A centrifuge rotor's aluminium hub needs a hard-wearing piece that takes the spindle's drive and the lid's screw. Heights are from the hub's top face.

- Hub: face 41 mm across, bore 22.96 mm with a 1.5 mm O-ring at its top, four M4 tapped holes on a 33.5 mm circle for cap screws with 7 × 4 mm heads.
- Spindle: end at −5.5 mm; two pins, 2.5 to 3.2 mm thick, on a 17.2 mm circle, reaching −1.5 mm. They arrive at any angle.
- They drive two 2.5 mm pins on the same circle, hanging to −5 mm, each with a point below that slips past the spindle's pins and a 5 mm shank to be held above.
- Lid stud: M12 × 1.25 left-hand, tip at 0.
- Lid seat: 25.3 mm face at +7.75 mm, with an O-ring pressing down between 15.4 and 21.7 mm diameter. No spill may pass.
- Loads: 3 N m drive, 1.1 kN up from the lid, 2 kN down from the spindle clamp, or 7.9 kN from a strong hand.
- Steam at 121 °C. Make 600 yearly.

Threads and pins that work at every run call for hard stainless steel: 17-4PH, turned, milled and drilled, then aged.

The 41 × 7.5 mm flange puts its top 0.25 mm below the lid seat, so the two never touch. A 22.92 mm spigot centres it in the hub. The ring groove underneath is 3.5 mm wide and 5 mm deep, with chamfered edges, so the spindle's pins enter at any angle.

The holes for the drive pins go 5.5 mm into the groove's roof and stop 2 mm short of the top. They lie right under the seal, where a through hole would leak.

The lid stud engages only the 7.5 mm above the groove. Lower down, just 0.85 mm of wall is left between thread and groove, and it carries no thread load.

The screw heads sit in slots open to the edge, because closed 7 mm pockets would leave a skin of 0.25 mm. Four M4 set screws between them bear on the hub and lock the flange.

The part in OpenSCAD (millimetres):

```openscad
// Drive adapter.

$fn = 180;

HUB_R = 20.5;
SPIGOT_D = 23;
COAT = 0.04;  // of hard anodising on the hub; half of it grows outward, so the hub's 23 mm bore ends 0.04 narrower
FLANGE_T = 7.5;
SLOT_W = 8;
EDGE = 0.4;
SCREWS = 4;
SCREW_R = 16.75;
SET_R = 15.25;
SCREW_D = 4;
SCREW_HEAD_H = 4;
SCREW_CLEAR = 4.5;
SPIGOT_H = 5;
SPIGOT_PLAY = COAT + 0.04;
RACE_W = 3.5;  // the spindle's two pins enter the race
RACE_DEPTH = 5;
RACE_LEAD = 0.3;
PINS = 2;
PIN_R = 8.6;
PIN_D = 2.5;
PIN_HOLE_DEPTH = 5.5;
LID_THREAD = 12;
eps = 0.01;

module polar(r, n, start = 0) {
    for (i = [0 : n - 1])
        rotate([0, 0, start + i * 360 / n])
            translate([r, 0, 0])
                children();
}

// Flange and spigot, with the race and the lid's threaded bore
module body() {
    bore = LID_THREAD / 2;
    race_in = PIN_R - RACE_W / 2;
    race_out = PIN_R + RACE_W / 2;
    race_top = RACE_DEPTH - SPIGOT_H;
    spigot = (SPIGOT_D - SPIGOT_PLAY) / 2;

    rotate_extrude()
        polygon([
            [bore, RACE_LEAD - SPIGOT_H],
            [bore + RACE_LEAD, -SPIGOT_H],
            [race_in - RACE_LEAD, -SPIGOT_H],
            [race_in, RACE_LEAD - SPIGOT_H],
            [race_in, race_top],
            [race_out, race_top],
            [race_out, RACE_LEAD - SPIGOT_H],
            [race_out + RACE_LEAD, -SPIGOT_H],
            [spigot - RACE_LEAD, -SPIGOT_H],
            [spigot, RACE_LEAD - SPIGOT_H],
            [spigot, 0],
            [HUB_R, 0],
            [HUB_R, FLANGE_T - EDGE],
            [HUB_R - EDGE, FLANGE_T],
            [bore + EDGE, FLANGE_T],
            [bore, FLANGE_T - EDGE]
        ]);
}

module set_hole() {
    translate([0, 0, -eps])
        cylinder(d = SCREW_D, h = FLANGE_T + 2 * eps);
    translate([0, 0, FLANGE_T - EDGE])
        cylinder(r1 = SCREW_D / 2, r2 = SCREW_D / 2 + EDGE + eps, h = EDGE + eps);
}

// Screw head's slot, open at the rim
module head_slot() {
    translate([0, 0, FLANGE_T - SCREW_HEAD_H])
        linear_extrude(SCREW_HEAD_H + eps)
            hull() {
                circle(d = SLOT_W);
                translate([SLOT_W, 0]) circle(d = SLOT_W);
            }
}

difference() {
    body();

    polar(PIN_R, PINS)
        translate([0, 0, RACE_DEPTH - SPIGOT_H - eps])
            cylinder(d = PIN_D, h = PIN_HOLE_DEPTH + eps);

    polar(SCREW_R, SCREWS) {
        translate([0, 0, -eps])
            cylinder(d = SCREW_CLEAR, h = FLANGE_T + 2 * eps);
        head_slot();
    }

    polar(SET_R, SCREWS, 180 / SCREWS)
        set_hole();
}
```
